Please design the frame of a toy beetle. It closes two leg gearboxes and carries everything above them.

Datum: floor, mid-length, x to the head. The gearboxes lean 35° in a V whose point is at z 1; u runs up each slope, w square to it.

- Trays end at w 3.3. Gears and legs need a ceiling at w 5.65. The legs, 3.2 mm wide, pass out through the walls at x/u ±14.5/16.3, splayed 26.5°, and 0/20.1; they swing 15° each way.
- Steel pins, 1 mm, reach w 6.8 at x/u ±4.73/8.05, ±14.5/16.3 and 0/20.1. Each may push 3.5 N sideways.
- Tray screws, 1.4 mm: ±4.4/19.8, ±18.9/15.7.
- Motors, 6 mm: x ±8 to ±20, z 6.5, under 1 mm foam. Two 0.8 mm leads from each go up to the board.
- Board: underside z 15, screws at x −17.4 and 12.7; 12 mm wide cell on top, slide switch below at x −24.6.
- Loose mini USB B socket: mouth at x 25.6, z 9.6, facing 35° down.
- Shell: lands at w 6.7; screws from below at x 28.9 and −28.7, into bosses that land at z 14.9 and 12.3. Its rib at x 23.3 to 25 holds the socket down.

100,000 a year.

One ABS moulding can do all these jobs, and the volume pays for a tool with slides. It draws upward, with a slide on each side for the leaning walls under the brim.

The sloping plates are 1.05 mm thick, from the ceiling at w 5.65 to the shell's seat at w 6.7. Between them a flat deck has its underside at z 10.15. The motors' tops are at 9.5, so a 1 mm foam pad is squeezed by a third and holds them down.

The steel pins end in blind pockets 1.3 mm deep, under small caps, so they can't work out. The eight tray-screw pilots stand 35° off the draw. They are drilled afterwards in a jig, from moulded lead-ins.

Two posts carry the board, and walls rise beside the cell. The socket drops into the nose between a back wall and two lips 0.3 mm high, which take the plug's push and pull. The push also points 35° upward, so the shell's rib must be over the socket to keep it down. Five fins on each side centre the shell.

The model, in CadQuery:

```python
"""Upper chassis. The side screws' pilots are round and go right through. They are drilled in a jig, as the mould has no slanted core pins"""

import math
import cadquery as cq

TILT = 35
KEEL_Z = 1.0  # where the two belly planes would meet
SEAM = 3.3  # w at which the trays meet the upper chassis
CEILING = 5.65  # w of the underside of the upper chassis
RIM = 6.7  # w at which the shell sits
RIM_Z = 12.3  # round head and tail the rim is level
DECK_Z = 11.15  # the flat middle of the upper chassis
WALL = 1.0
SIDE_DRAFT = 3
DRAFT = 1
SPREAD = SEAM * math.tan(math.radians(SIDE_DRAFT))  # how much larger a tray is at the seam
SIDE_OUTLINE = [(3.6, 21.2, 2), (8.4, 19.5, 9), (11.6, 17.0, 1.5), (18.3, 16.9, 0), (19.5, 15.4, 0)]  # x, u and radius; the rear half is its mirror image
CHIN_X = 22.9
CHIN_Y = 7.1
SCREW_PILOT = 1.1
SCREW_CLEAR = 1.6
LEAD_IN = 0.2  # the chamfer at the mouth of a hole
SCREW_NOTCH = 2.9
SIDE_BOSS_D = 3.6
SIDE_SCREWS = [(4.4, 19.8), (18.9, 15.7)]  # x, u; mirrored to the rear
HEAD_SCREW = (28.9, 13.7)  # x and z of its seat; the head is sunk in the nose
TAIL_SCREW = (-28.7, 11.3)  # sunk too, out of the way of a finger on the switch
BOARD_SCREWS_X = (-17.4, 12.7)
MODULE = 0.4
CRANK_TEETH = 22
WHEEL_TEETH = 16  # worm wheel and idler
WORM_PITCH_D = 3.4
RUN = 0.1  # a bore is so much larger than what it turns on
THROW = 1.6
PIN_D = 1.0
PIN_L = 6
PIN_FOOT = 0.8  # w of the pins' lower ends
PIN_RUN = PIN_D + RUN
PIN_ROOM = 0.15  # over a pin's upper end, in its blind pocket
MOTOR_D = 6
MOTOR_W = 4.5
MOTOR_PLAY = 0.1
CRADLES_X = (10, 18)
RIB = 1.0
MOTOR_U = MOTOR_W * math.tan(math.radians(TILT))
MOTOR_Z = KEEL_Z + MOTOR_W / math.cos(math.radians(TILT))
MIDDLE_CRANK_U = 14.0
CORNER_CRANK_U = 10.8
GUIDE_REACH = 6.1  # from a crank's axis to its guide pin
SPLAY = 26.5  # of the front and rear legs, at the middle of their swing
SWING = math.degrees(math.asin(THROW / GUIDE_REACH))
CENTRES = MODULE * (CRANK_TEETH + WHEEL_TEETH) / 2
WHEEL_U = MOTOR_U + (WORM_PITCH_D + MODULE * WHEEL_TEETH) / 2
WHEEL_X = math.sqrt(CENTRES**2 - (MIDDLE_CRANK_U - WHEEL_U) ** 2)
CORNER_X = WHEEL_X + math.sqrt(CENTRES**2 - (CORNER_CRANK_U - WHEEL_U) ** 2)
WHEELS = {"front": (WHEEL_X, WHEEL_U), "rear": (-WHEEL_X, WHEEL_U)}
CRANKS = {"front": (CORNER_X, CORNER_CRANK_U), "middle": (0, MIDDLE_CRANK_U), "rear": (-CORNER_X, CORNER_CRANK_U)}
HEADINGS = {"front": 90 - SPLAY, "middle": 90, "rear": 90 + SPLAY}
GUIDES = {
    leg: (x + GUIDE_REACH * math.cos(math.radians(HEADINGS[leg])), u + GUIDE_REACH * math.sin(math.radians(HEADINGS[leg])))
    for leg, (x, u) in CRANKS.items()
}
TAIL_B = 3.2
WINDOW_GAP = 0.3
SHELL_ROWS = [  # x, half width at the rim, height of the ridge
    (-31.2, 3.2, 14.2), (-30, 4.6, 16.0), (-28, 6.2, 18.3), (-26, 7.6, 20.2), (-22, 10.0, 23.0), (-18, 11.7, 24.8), (-14, 13.0, 26.1),
    (-10, 13.8, 26.9), (-6, 14.3, 27.4), (-2, 14.5, 27.6), (2, 14.4, 27.4), (6, 14.0, 26.9), (10, 13.3, 26.1), (14, 12.3, 25.1),
    (18, 11.0, 23.8), (22, 9.2, 21.9), (25, 7.4, 20.0), (28, 5.0, 17.4)]
KEEPER_X = (23.3, 25.0)  # the shell's rib, which holds the socket down; the head screw's pad begins in front of it
BRIM_INSET = 1.0
BRIM_X = (-30.3, 25.0)
LUG = (15.5, 11.0, 1.1)  # x, y and radius of the small lug over a front leg's root; the rear one is its mirror image
FINS = [(-21.3, 15.5), (-15.0, 18.8), (-9.6, 20.2), (-2.6, 20.8), (7.2, 20.0)]  # x and u of the fins that centre the shell
FIN_H = 1.7
PIN_CAP = (2.8, 1.0, 1.15)  # its length, its reach beyond the pin, and its height: it closes the pocket over a steel pin
FENCE_Y = 6.7  # inside of the walls beside the cell
FENCE_Z = 17.4
TAB_Z = 20.2
TABS_X = [(-11.0, -7.3), (5.4, 8.8)]
POST_D = 3.2
AXLE_BOSS_D = 3.6
LEAD_X = 19.8  # the motors' leads rise here, beside the board
LEAD_SLOT = 2.1
TUB_Y = 5.7  # the tail is a tub round the switch
NOSE_Y = 4.95  # the nose houses the charging socket, and carries the head screw
NOSE_Z = (12.6, 14.0)
NOSE_OUTLINE = [(26.4, NOSE_Y), (28.1, 4.5), (30.1, 1.3)]
NOSE_PAD = (2.6, 14.9)  # half width and top of the seat for the shell's boss
NOSE_RAMP_X = 23.5  # behind this the cheeks fall away
SOCKET_B = 7.7
SOCKET_LOW_B = 6.6
SOCKET_H = 3.9
SOCKET_L = 5.7
SOCKET_DIP = 35
SOCKET_PLACE = cq.Location((25.6, 0, 9.6), (0, 1, 0), SOCKET_DIP)  # the middle of its mouth; the plug comes from its +x
SOCKET_LIP = (0.7, 0.3)  # lips of the nose, so long and so high, keep it from coming out with the plug
SOCKET_PLAY = 0.05
BOARD_Z = 15.0
SWITCH = (8.5, 3.7, 3.5)
SWITCH_X = -24.6
SWITCH_ROOM = 0.35  # all round its body
SWITCH_LEVER = (2, 1.5, 5)
LEVER_ROOM = 0.5
SWITCH_TRAVEL = 2
FAR = 60
LEFT = cq.Location((0, 0, KEEL_Z), (1, 0, 0), TILT)  # from x, u, w of the left side to the product's frame
RIGHT = cq.Location((0, 0, 0), (0, 0, 1), 180) * LEFT  # the right gearbox is the left one turned round


def point(place, *at):
    return (place * cq.Location(at)).toTuple()[0]


def slope(w):
    """The plane of the left side at that w."""
    return cq.Workplane(cq.Plane(LEFT * cq.Location((0, 0, w))))


def section(place, x=0):
    """The plane across a place at that x."""
    return cq.Workplane(cq.Plane(place * cq.Plane.named("YZ", (x, 0, 0)).location))


def vee_z(w, y):
    """The height of the V's plane w at y."""
    return KEEL_Z + (w + abs(y) * math.sin(math.radians(TILT))) / math.cos(math.radians(TILT))


def above_vee(w, flat=0.0):
    """All that lies above the V at w, and above the height flat."""
    half = (flat - vee_z(w, 0)) / math.tan(math.radians(TILT))
    trough = [(-half, flat), (half, flat)] if half > 0 else [(0, vee_z(w, 0))]
    outline = [*trough, (FAR, vee_z(w, FAR)), (FAR, 2 * FAR), (-FAR, 2 * FAR), (-FAR, vee_z(w, FAR))]
    return cq.Workplane("YZ").polyline(outline).close().extrude(FAR, both=True)


def both_sides(points):
    """A closed outline from its half on +y."""
    return [(x, -y) for x, y in points] + list(reversed(points))


def beside(curve, distance, steps):
    """Points along a curve in the xy plane, so far to its left."""
    points = []
    for k in range(steps + 1):
        at, along = curve.positionAt(k / steps), curve.tangentAt(k / steps)
        points.append((at.x - along.y * distance, at.y + along.x * distance))
    return points


def side_screws():
    return [(way * x, u) for way in (-1, 1) for x, u in SIDE_SCREWS]


def side_outline(grow):
    """A gearbox's outline in x and u, without chin and screw bosses."""
    half = [(SIDE_OUTLINE[-1][0], -4, 0), *reversed(SIDE_OUTLINE)]
    corners = half + [(-x, u, radius) for x, u, radius in reversed(half)]
    outline = cq.Wire.makePolygon([cq.Vector(x, u, 0) for x, u, _ in corners], close=True)
    for x, u, radius in corners:
        if radius:
            corner = min(outline.Vertices(), key=lambda v: (v.Center() - cq.Vector(x, u, 0)).Length)
            outline = outline.fillet2D(radius, [corner])
    return outline.offset2D(grow, "intersection")[0]


def leg_windows():
    """The room that the three legs sweep where they pass the wall."""
    half, flare = TAIL_B / 2 + WINDOW_GAP, math.tan(math.radians(SWING))
    outline = both_sides([(along, half + abs(along) * flare) for along in (-3, 0, 5)])
    windows = cq.Workplane()
    for leg, (x, u) in GUIDES.items():
        plane = cq.Plane(LEFT * cq.Location((x, u, SEAM), (0, 0, 1), HEADINGS[leg]))
        windows = windows.union(cq.Workplane(plane).polyline(outline).close().extrude(2 * RIM))
    return windows


def brim():
    """The upper chassis closes the shell's underside, a little inside its rim."""
    rim = cq.Edge.makeSpline([cq.Vector(x, half, 0) for x, half, _ in SHELL_ROWS])
    inside = beside(rim, -BRIM_INSET, 16)
    lugs = cq.Workplane().pushPoints([(LUG[0], LUG[1]), (-LUG[0], LUG[1])]).circle(LUG[2]).extrude(FAR / 2)
    return (
        cq.Workplane()
        .spline(inside)
        .lineTo(inside[-1][0], 0)
        .lineTo(inside[0][0], 0)
        .close()
        .extrude(FAR / 2)
        .union(lugs)
        .intersect(cq.Workplane(origin=(BRIM_X[0], 0, 0)).box(BRIM_X[1] - BRIM_X[0], FAR, FAR / 2, centered=False))
    )


def socket_section(grow=0.0):
    """Half of the mini USB B profile about its axis, in y and z."""
    half, low, high = SOCKET_B / 2 + grow, SOCKET_LOW_B / 2 + grow, SOCKET_H / 2 + grow
    return [(low, -high), (low, -0.75), (half, 0.05), (half, high)]


def by_socket(ahead, up):
    """The x and z of a point so far ahead of the socket's mouth, and so far over its axis."""
    x, _, z = point(SOCKET_PLACE, ahead, 0, up)
    return x, z


def pocket_corners():
    """In x and z: the foot of the back wall and of the lower lip, that lip's edge, and the edge of the upper lip."""
    half, dip = SOCKET_H / 2, math.radians(SOCKET_DIP)
    lip = half - SOCKET_LIP[1]
    return (by_socket(-SOCKET_L - SOCKET_PLAY, -half), by_socket(SOCKET_PLAY, -half), by_socket(SOCKET_PLAY, -lip),
            by_socket(SOCKET_PLAY + SOCKET_LIP[1] * math.tan(dip), lip))


def socket_pocket():
    """The socket drops in from above, between a back wall and two lips; the plug comes in between the lips."""
    back, foot, lower_lip, upper_lip = pocket_corners()
    lip, lean = SOCKET_H / 2 - SOCKET_LIP[1], (BOARD_Z - foot[1]) * math.tan(math.radians(DRAFT))
    *lower, (half, _) = socket_section(2 * SOCKET_PLAY)
    side = [*lower, (half + lean, BOARD_Z / 2)]
    profile = [back, foot, lower_lip, by_socket(2, -lip), by_socket(2, lip), upper_lip, (upper_lip[0] + lean / 2, BOARD_Z), (back[0] - lean / 2, BOARD_Z)]
    across = section(SOCKET_PLACE).polyline(side + [(-y, z) for y, z in reversed(side)]).close().extrude(2 * SOCKET_L, both=True)
    return cq.Workplane("XZ").polyline(profile).close().extrude(NOSE_Y, both=True).intersect(across)


def nose():
    """A deep cheek on each side of the socket, its sloping floor, and the seat of the head screw."""
    under, front_x = -SOCKET_H / 2 - WALL, NOSE_OUTLINE[-1][0] + 1
    back, sill = by_socket(-SOCKET_L - 0.5, under), by_socket(SOCKET_LIP[0], under)
    brow_x = sill[0] + (NOSE_Z[0] - sill[1]) * math.tan(math.radians(SOCKET_DIP))
    plan = both_sides([(0, NOSE_Y), *NOSE_OUTLINE])
    level = cq.Workplane(origin=(0, 0, NOSE_Z[0]))
    upper = level.polyline(plan).close().extrude(BOARD_Z - NOSE_Z[0])
    lower = cq.Workplane(origin=(0, 0, NOSE_Z[0])).polyline(plan).close().extrude(-NOSE_Z[0] / 2, taper=DRAFT)
    profile = [back, sill, (brow_x, NOSE_Z[0]), (front_x, NOSE_Z[0]), (front_x, NOSE_Z[1]), (NOSE_RAMP_X, NOSE_Z[1]), (back[0], RIM_Z)]
    pad = cq.Workplane(origin=(KEEPER_X[1], 0, NOSE_Z[1])).box(FAR, 2 * NOSE_PAD[0], NOSE_PAD[1] - NOSE_Z[1], centered=(False, True, False))
    return (
        cq.Workplane("XZ")
        .polyline(profile)
        .close()
        .extrude(2 * NOSE_Y, both=True)
        .union(pad)
        .intersect(upper.union(lower))
        .intersect(above_vee(SEAM))  # its lower corners are bevelled
    )


def shell_screw_notches():
    """Room for the heads of the two shell screws, open to the ends."""
    notches = cq.Workplane()
    for x, seat in (HEAD_SCREW, TAIL_SCREW):
        notches = notches.union(cq.Workplane(origin=(x + math.copysign(1, x), 0, seat)).slot2D(2 + SCREW_NOTCH, SCREW_NOTCH).extrude(-3))
    return notches


def lead_slot():
    """The way through the plate for the front motor's leads; it flares outward, past the board's edge."""
    inner, outer = NOSE_Y + 0.05, CHIN_Y - WALL - 0.1
    foot = vee_z(CEILING, outer)
    outline = [(inner, DECK_Z), (outer, DECK_Z), (outer, foot), (outer + (BOARD_Z - foot) * math.tan(math.radians(TILT)), BOARD_Z), (inner, BOARD_Z)]
    return cq.Workplane("YZ", origin=(LEAD_X, 0, 0)).polyline(outline).close().extrude(LEAD_SLOT / 2, both=True)


def leaning_wall(grow, draft):
    """The left gearbox's outline, drawn up from the seam with draft."""
    outlines = [
        side_outline(grow + height * math.tan(math.radians(draft))).moved(LEFT * cq.Location((0, 0, SEAM + height)))
        for height in (0, 2 * RIM)
    ]
    return cq.Workplane(obj=cq.Solid.makeLoft(outlines, True))


def pin_pocket():
    """Blind, for the upper end of a steel pin. Its inner wall is upright, so that the mould draws, and closes in on the pin's tip"""
    half, deep = PIN_RUN / 2, PIN_FOOT + PIN_L + PIN_ROOM - CEILING
    roof = half - PIN_ROOM * math.tan(math.radians(TILT))
    outline = [(half, 0), (half, deep), (-roof, deep), (-roof - deep * math.tan(math.radians(TILT + DRAFT)), 0)]
    mouth = cq.Workplane().rect(PIN_RUN + 2 * LEAD_IN, PIN_RUN + 2 * LEAD_IN).extrude(LEAD_IN, taper=45)
    return cq.Workplane("YZ").polyline(outline).close().extrude(half, both=True).union(mouth)


def pocket_mouths():
    return [place * cq.Location((x, u, CEILING)) for place in (LEFT, RIGHT) for x, u in (*GUIDES.values(), *WHEELS.values())]


def pilot_mouths():
    return [place * cq.Location((x, u, SEAM)) for place in (LEFT, RIGHT) for x, u in side_screws()]


def at_each(mouths, tool):
    return cq.Compound.makeCompound([tool.moved(mouth) for mouth in mouths])


def moulded_upper_chassis():
    """The lid of both gearboxes. It carries the socket, the board and the shell."""
    over_ceiling = above_vee(CEILING, DECK_Z - WALL)
    switch_room = [size + 2 * SWITCH_ROOM for size in (SWITCH[1], SWITCH[0])]

    # behind the switch the tail is solid up to the shell's rim
    over_deck = above_vee(RIM, DECK_Z).cut(
        cq.Workplane(origin=(SWITCH_X - FAR, 0, RIM_Z - FAR)).box(FAR, FAR, FAR, centered=(False, True, False))
    )

    widening = BOARD_Z * math.tan(math.radians(DRAFT))
    chin_room = (
        cq.Workplane()
        .rect(2 * (CHIN_X + SPREAD - WALL - 0.15 + widening), 2 * (CHIN_Y - WALL - 0.1 + widening))
        .extrude(BOARD_Z, taper=DRAFT)
    )
    room = leaning_wall(SPREAD - WALL, -DRAFT).union(leg_windows()).union(chin_room).cut(over_ceiling)

    # they catch a motor that is knocked out of its cradles
    saddles = (
        cq.Workplane(origin=(0, 0, MOTOR_Z + 1.9))
        .pushPoints([(way * x, 0) for way in (-1, 1) for x in CRADLES_X])
        .box(RIB, 4.2, DECK_Z - MOTOR_Z - 2.4, centered=(True, True, False))
        .cut(cq.Workplane("YZ", origin=(0, 0, MOTOR_Z)).circle(MOTOR_D / 2 + MOTOR_PLAY).extrude(FAR / 2, both=True))
    )

    tub = cq.Workplane(origin=(-CHIN_X - FAR / 2, 0, DECK_Z - WALL)).box(FAR / 2, 2 * TUB_Y, BOARD_Z, centered=(False, True, False))
    plate = over_ceiling.union(tub).intersect(brim())

    axle_bosses = cq.Workplane()
    for x, u in WHEELS.values():
        axle_bosses = axle_bosses.union(cq.Workplane(origin=point(LEFT, x, u, CEILING)).cylinder(AXLE_BOSS_D, AXLE_BOSS_D / 2))
    axle_bosses = axle_bosses.intersect(above_vee(CEILING))

    # the walls beside the cell, and the caps over the pins
    fence = cq.Workplane()
    for (x0, x1), top in ((TABS_X[0], TAB_Z), (TABS_X[1], TAB_Z), ((TABS_X[0][0], TABS_X[1][1]), FENCE_Z)):
        fence = fence.union(
            cq.Workplane(origin=((x0 + x1) / 2, FENCE_Y + 0.55, RIM_Z)).rect(x1 - x0, 1.2).extrude(top - RIM_Z, taper=DRAFT)
        )
    length, beyond, high = PIN_CAP
    for x, u in (*GUIDES.values(), *WHEELS.values()):
        outline = [(u - beyond - high, RIM), (u + beyond, RIM), (u + beyond, RIM + high), (u - beyond, RIM + high)]
        fence = fence.union(section(LEFT, x).polyline(outline).close().extrude(length / 2, both=True))
    fence = fence.intersect(over_deck)

    # the left half: walls, plate and bosses
    chin = (
        cq.Workplane(origin=(0, 0, BOARD_Z))
        .rect(2 * (CHIN_X + SPREAD + 0.15), 2 * (CHIN_Y + 0.1))
        .extrude(-BOARD_Z, taper=DRAFT)
    )
    chassis = (
        leaning_wall(SPREAD, DRAFT)
        .union(chin)
        .cut(room)
        .union(plate)
        .union(saddles)
        .union(axle_bosses)
        .union(slope(SEAM).pushPoints(side_screws()).circle(SIDE_BOSS_D / 2).extrude(RIM))
        .intersect(above_vee(SEAM))
        .cut(over_deck)
    )

    # on top: the fence, the fins under the shell, and the nose
    chassis = chassis.union(fence)
    for x, u in FINS:
        outline = [(u - 2.2, RIM), (u, RIM), (u - 0.6, RIM + FIN_H), (u - 0.9, RIM + FIN_H)]
        chassis = chassis.union(section(LEFT, x).polyline(outline).close().extrude(RIB / 2, both=True))
    chassis = (
        chassis.union(nose())
        .intersect(cq.Workplane().box(2 * FAR, FAR, 2 * FAR, centered=(True, False, True)))
        .mirror("XZ", union=True)
    )

    chassis = chassis.cut(at_each(pocket_mouths(), pin_pocket().val()))
    # lead-ins for drill and screw
    chassis = chassis.cut(at_each(pilot_mouths(), cq.Solid.makeCone(SCREW_PILOT / 2 + LEAD_IN, 0, SCREW_PILOT / 2 + LEAD_IN)))

    # along the middle
    for x in BOARD_SCREWS_X:
        post = cq.Solid.makeCone(POST_D / 2, POST_D / 2 - 0.1, BOARD_Z - DECK_Z)
        lead_in = cq.Solid.makeCone(SCREW_PILOT / 2, SCREW_PILOT / 2 + LEAD_IN, LEAD_IN)
        chassis = (
            chassis.union(post.moved(cq.Location((x, 0, DECK_Z))))
            .cut(cq.Workplane(origin=(x, 0, DECK_Z)).circle(SCREW_PILOT / 2).extrude(BOARD_Z - DECK_Z))
            .cut(lead_in.moved(cq.Location((x, 0, BOARD_Z - LEAD_IN))))
        )
    for x, seat in (HEAD_SCREW, TAIL_SCREW):
        chassis = chassis.cut(cq.Workplane(origin=(x, 0, seat)).circle(SCREW_CLEAR / 2).extrude(2 * WALL))
    chassis = (
        chassis.cut(shell_screw_notches())
        .cut(socket_pocket())
        .cut(lead_slot())
        .cut(lead_slot().rotate((0, 0, 0), (0, 0, 1), 180))
    )

    # only the switch's lever comes through the tail's floor
    lever_room = (SWITCH_LEVER[1] + 2 * LEVER_ROOM, SWITCH_LEVER[0] + SWITCH_TRAVEL + 2 * LEVER_ROOM)
    return (
        chassis
        .cut(cq.Workplane(origin=(SWITCH_X, 0, DECK_Z)).rect(*switch_room).extrude(2 * WALL))
        .cut(cq.Workplane(origin=(SWITCH_X, 0, DECK_Z)).rect(*lever_room).extrude(-WALL))
    )


result = moulded_upper_chassis().cut(at_each(pilot_mouths(), cq.Solid.makeCylinder(SCREW_PILOT / 2, RIM - SEAM)))
```
